- Seats a satellite receiver on top of a drone's mast.
- Mast: round tube, 10 mm outside, plain end, not to be drilled.
- Receiver: a puck 60 mm across, 36 g, with a flat of about 35 mm in the middle of its underside. No screw holes.
- The puck also holds a compass, so no magnetic metal near it.
- A hard landing slows the craft at 250 m/s².
- Outdoors in sun, packed and unpacked weekly.
- Production: 120 a year.

A landing presses the puck down with 0.036 x 250 = 9 N, so strength is not the problem. The joint needs a square seat and enough area for adhesive, and it must contain no steel. The puck has no screw holes and the tube may not be drilled, so I glue the head to the tube and tape the puck on.

It is printed in PA12 powder and dyed black. The bore is 10.3 mm, which leaves room for glue, and 20 mm deep, twice the tube's diameter, to keep the puck level. The tube stops against 8 mm of solid nylon.

Above the neck the head flares from 14 to 27 mm. That gives the tape a round seat of about 570 mm² that stays within the puck's flat. Lower down there is a 20 mm bulge, flattened on two sides and marked with a narrow seam. A small chamfer at the bore's mouth guides the tube in.

The model, in CadQuery:

```python
"""Mast head."""

import cadquery as cq

GLUE_PLAY = 0.3
MAST_D = 10
HEAD_GRIP = 20
HEAD_H = 28
SIDES = (1, -1)

head = (
    cq.Workplane("XZ")
    .polyline([(0, 0), (7, 0), (7, 3), (9, 4.5), (10, 8), (10, 12), (9, 15.5), (7, 17), (7, 21), (9, 24), (13.5, HEAD_H - 1), (13.5, HEAD_H), (0, HEAD_H)])
    .close()
    .revolve(360, (0, 0), (0, 1))
)
for s in SIDES:  # the bulge is flattened to two lobes, with a seam between them
    flat = cq.Workplane("XY").center(0, s * (7.5 + 12) / 2).rect(30, 12 - 7.5).extrude(18)
    seam = cq.Workplane("XY").center(0, s * (6.6 + 12) / 2).rect(0.8, 12 - 6.6).extrude(21)
    head = head.cut(flat).cut(seam)

head = head.cut(cq.Workplane("XY").circle((MAST_D + GLUE_PLAY) / 2).extrude(HEAD_GRIP))
# The lead-in chamfer of the bore.
head = head.faces("<Z").edges("%CIRCLE").edges(cq.selectors.RadiusNthSelector(0)).chamfer(0.5)

result = head
```
